Dust must stay out of the panel hole of an indoor fuse holder, and its fixing must stay tight; one part between the holder's collar and the panel does both jobs. The collar is 17.5 mm across, the hole 12.8 mm with a flat 5.6 mm from its centre, and the holder's neck is 12.6 mm, rising to 12.7 over the 0.7 mm next to the collar. A nut behind the panel clamps the stack with up to about 675 N, and the part has to slip on over a 6.35 mm wide tab first. The yearly need is 500,000.

A flat ring of chloroprene rubber seals against both faces and keeps some spring under the nut. It is cut from 1 mm sheet, hole and rim at one stroke, so it has a single thickness and no mould.

The 12.6 mm hole sits lightly stretched on the 12.7 mm seat, which centres it. The outside is 16 mm, so the rim stays hidden under the collar with 0.75 mm to spare, and the web is 1.7 mm wide, enough to cut cleanly.

The ring's area is about 76 mm², so the full clamp force puts 9 MPa on it. That is high for rubber. It is fitted with 0.15 mm of squeeze in mind; how far it bulges and settles at full torque has to be tested.

CAD program (CadQuery, mm):

```python
"""Washer."""

import cadquery as cq

THREAD_D = 12.6
WASHER_D = 16
WASHER_T = 1
outer_d = WASHER_D
inner_d = THREAD_D
length = WASHER_T

tube = (
    cq.Workplane("XY")
    .circle(outer_d / 2)
    .circle(inner_d / 2)
    .extrude(length)
)

result = tube
```
